Cables leave a turning hollow shaft in a robot joint and bend over onto a fixed circuit board; something must keep them off the shaft's edge and their pull off the encoder ring near its end. Take the shaft's axis and the board's underside as datum, z away from the shaft. The board is 1.6 mm thick with a 27 mm hole. Under it, from z = -4.5 to 0, lie a heat plate and its pad, with a 32 mm hole round the axis. The shaft ends at z = -8, is 23 mm across there with a 20 mm bore, and turns up to 360° either way. A slit plastic liner with a 19.2 mm bore ends with it and must not creep out. The cable bundle is about 10 mm thick and twists as the joint turns. The place is dry and closed; 1,800 a year are wanted.

Cables will rub here for years, so the surface should be slippery and have no sharp edge. Acetal gives that, and moulding forms the funnel without machining at 1,800 a year.

- **Seat:** a 27.3 mm collar is pressed into the board's hole from above. A 29.7 mm shoulder, 1.2 mm thick, bears on the board's top and takes the cables' pull.
- **Funnel:** it narrows from 24.9 mm at the shoulder's top to 19 mm at the throat. Both upper edges are rounded 1 mm where the cables bend over.
- **Throat:** at 19 mm it is narrower than the liner's 19.2 mm bore, so the liner cannot pass.
- **Lower end:** it stops at z = -7, 1 mm short of the turning shaft.

The shoulder lies on top because the cables pull the guide toward the shaft. Under the board it would leave that pull to the press fit: a loose guide would drop 1 mm onto the turning shaft, rub there and load it with the pull, which it should keep away. Lips that snap over the board are no cure, as this closed, thick ring hardly gives the 0.45 mm a side that they need. The board's designer is asked to keep its top free of parts within a 31 mm circle round the hole.

Upward the press holds the guide against the liner's slight push. Moulding and the board's hole can each stray about 0.05 mm on the radius, so a press of 0.05 mm would leave some guides loose; 0.15 mm leaves at least 0.05 mm. Acetal slackens with the years, but the cables that bend over the shoulder still press it down.

CAD program (FreeCAD, mm):

```python
"""Large cable guide."""

import math
import FreeCAD as App
import Part
from FreeCAD import Vector

PCB = 1.6
HIGH_POST = 10
CODE_RING_T, READ_HEAD = 5, (6, 8, 0.7)
OUTPUT_GAP = 0.3  # the heads read from 0.15 to 0.45
SHIM = 1
LINER_T, GUIDE_WALL = 0.4, 1.2  # the hollow shaft's liner and the guide behind it
GUIDE_PRESS = 0.15  # on the radius: more than moulding and the board's hole stray together
HEAT_PLATE_T = 4
HEAT_PAD_GAP = 0.5
cable_bore = 20

# levels above the reader board's underside
output_ring_z = PCB + READ_HEAD[2] + OUTPUT_GAP
tail_z = output_ring_z + CODE_RING_T + 0.5
plate_z = PCB + HIGH_POST
board_z = plate_z + HEAT_PLATE_T + HEAT_PAD_GAP

board_hole = cable_bore / 2 + 3.5


def chamfered(points):
    """(r, z) corners of a section; a third number chamfers that corner."""
    out = []
    for before, p, after in zip(points[-1:] + points[:-1], points, points[1:] + points[:1]):
        if len(p) == 2:
            out.append(p)
            continue
        for q in (before, after):
            f = p[2] / math.dist(p[:2], q[:2])
            out.append((p[0] + (q[0] - p[0]) * f, p[1] + (q[1] - p[1]) * f))
    return out


def half_section(points):
    corners = [Vector(r, 0, z) for r, z in chamfered(points)]
    return Part.Face(Part.makePolygon(corners + corners[:1]))


def cable_guide_section():
    """z = 0 on the drive board's underside; the shoulder on its top takes the cables' pull. The funnel's throat is narrower than the liner below it."""
    seat, top, throat, low = board_hole + GUIDE_PRESS, PCB + GUIDE_WALL, cable_bore / 2 - LINER_T - 0.1, tail_z + SHIM - board_z
    return [(seat - GUIDE_WALL, top), (seat + GUIDE_WALL, top), (seat + GUIDE_WALL, PCB), (seat, PCB), (seat, 0), (throat + 1.5, low), (throat, low, 0.3), (throat + 0.1, low + 1.5)]


guide = half_section(cable_guide_section()).revolve(Vector(0, 0, 0), Vector(0, 0, 1), 360)
upper = [e for e in guide.Edges if e.CenterOfMass.z > PCB + GUIDE_WALL - 0.01]
guide = guide.makeFillet(1, upper)  # both upper edges, where the cables bend over

result = guide
Part.show(result)
```
